On top of a robot's elbow is a flat pad with four M6 threads, 20 and 120 mm ahead of the elbow's axis and 28 mm to each side of the middle. A wire feeder is screwed down there through this part, which also holds a sliding eye for the laser's conduit. The feeder's motor stands out 88 mm to the right of the middle, between 37 and 103 mm ahead of the axis. The eye's foot is 59 mm wide and stands 224 mm above the pad; its two M6 screws are 332 mm ahead of the axis, 83.5 and 123.5 mm to the right. The foot reaches 32 mm ahead of these screws; the middle of the eye is 18 mm ahead of them and 36 mm above the foot's underside. The conduit may pull on the eye with about 100 N. The feeder's motor and wire path must stay accessible. Spatter falls on everything, and 300 are made a year.

Feeder foot, strut and eye seat can be one strip of sheet, which saves welds and a joint that could work loose. It is laser-cut from 6.35 mm S235, bent twice at 7 mm radius and zinc-plated.

The foot lies flat under the feeder and shares its four screws. The first bend turns the strut up 60 mm to the right of the middle, beside the feeder. The strut slants forward as it rises, and the second bend turns the seat outward at 224 mm.

The strut is 62 mm wide at the lower bend and narrows to 38 mm at the upper. A sideways pull of 100 N at the eye, about 250 mm above the lower bend, bends it to 100 × 250 / 417 = 60 MPa, and twist adds about 23 MPa of shear, since the eye stands ahead of the strut. The stress is highest just above that bend: there the slanting strut is only 49 mm wide, measured square across, and the eye is 287 mm away along it, which gives 100 × 287 / 330 = 87 MPa. S235 yields at 235 MPa. The seat is 100 mm long and carries all but the last 2 mm of the eye's foot; nuts can be fitted from below.

The model, in build123d:

```python
"""Feeder bracket."""

import math
from functools import cache
from typing import NamedTuple
from build123d import *

def grid(xs, ys):
    return tuple((x, y) for x in xs for y in ys)


CLEARANCE = {3: 3.4, 4: 4.5, 5: 5.5, 6: 6.6, 8: 9, 10: 11, 16: 18}
HEAVY_PLATE, HEAVY_PLATE_R = 6.35, 7
K_FACTOR = 0.43
CLAMP_W = 59
CLAMP_PITCH = 40
PLATFORM_Z, PLATFORM_SCREWS = 194, grid((20, 120), (-28, 28))
STRUT_Y, STRUT_FOOT, STRUT_TOP, SADDLE_Z, SADDLE_END = -60, (128, 190), (262, 300), 418, 362
SADDLE_W, SADDLE_CLAMP_X = 66, 332


class Bend(NamedTuple):
    """A bend along y of a flat blank, from x = start on; a positive angle folds up. span: the stretch of y that folds."""
    start: float
    angle: float
    radius: float
    span: tuple = (-999, 999)

    def allowance(self, t):
        return math.radians(abs(self.angle)) * (self.radius + (K_FACTOR if self.radius <= 3 * t else 0.5) * t)


class Blank(NamedTuple):
    """A sheet metal piece: flat pattern, thickness and bends."""
    flat: Sketch
    t: float
    bends: tuple = ()


def bends_along(t, start, *steps):
    """Bends from steps of (angle, radius, straight that follows), and the x at which the strip ends."""
    bends = []
    for angle, radius, straight in steps:
        bends.append(Bend(start, angle, radius))
        start += bends[-1].allowance(t) + straight
    return tuple(bends), start


def fold(blank):
    """Extrudes a Blank and folds it, into the part that is being built."""
    rest, place, parts = Solid.extrude(blank.flat.face(), (0, 0, blank.t)), Location(), []
    for bend in blank.bends:
        past = lambda x: Pos(x, bend.span[0], -1) * Solid.make_box(2000, bend.span[1] - bend.span[0], blank.t + 2)
        flap, length = Compound((rest & past(bend.start)).solids()), bend.allowance(blank.t)
        centre = Vector(bend.start, 0, blank.t + bend.radius if bend.angle > 0 else -bend.radius)
        knees = [Solid.revolve(face, abs(bend.angle), Axis(centre, (0, -bend.angle, 0))) for face in flap.faces().filter_by(Axis.X).group_by(Axis.X)[0]]
        parts += [place * solid for solid in (*(rest - past(bend.start)).solids(), *knees)]
        rest = Compound((flap & past(bend.start + length)).solids())
        place = place * Pos(centre) * Rot(0, -bend.angle, 0) * Pos(-centre) * Pos(-length, 0, 0)
    add([*parts, *(place * solid for solid in rest.solids())])


@cache
def feeder_bracket_blank():
    """Foot plate, slanting strut and saddle in one; x runs to the robot's right, y forward."""
    knee = HEAVY_PLATE_R + HEAVY_PLATE
    (up, out), end = bends_along(HEAVY_PLATE, -STRUT_Y - knee, (90, HEAVY_PLATE_R, SADDLE_Z - PLATFORM_Z - 2 * knee), (-90, HEAVY_PLATE_R, SADDLE_W))
    low, high, saddle = up.start + 24, out.start - 14, end - SADDLE_W + 6
    with BuildSketch() as flat:
        Polygon((-40, 6), (40, 6), (40, STRUT_FOOT[0]), (low, STRUT_FOOT[0]), (high, STRUT_TOP[0]), (end, STRUT_TOP[0]), (end, SADDLE_END), (saddle, SADDLE_END),
                (saddle, STRUT_TOP[1]), (high, STRUT_TOP[1]), (low, STRUT_FOOT[1]), (-40, STRUT_FOOT[1]), align=None)
        fillet(flat.vertices(), 4)
        with Locations(*[(-y, x) for x, y in PLATFORM_SCREWS], *[(end - CLAMP_W / 2 + way * CLAMP_PITCH / 2, SADDLE_CLAMP_X) for way in (-1, 1)]):
            Circle(CLEARANCE[6] / 2, mode=Mode.SUBTRACT)
    return Blank(flat.sketch, HEAVY_PLATE, (up, out))


with BuildPart() as bracket:
    fold(feeder_bracket_blank())

result = bracket.part
```
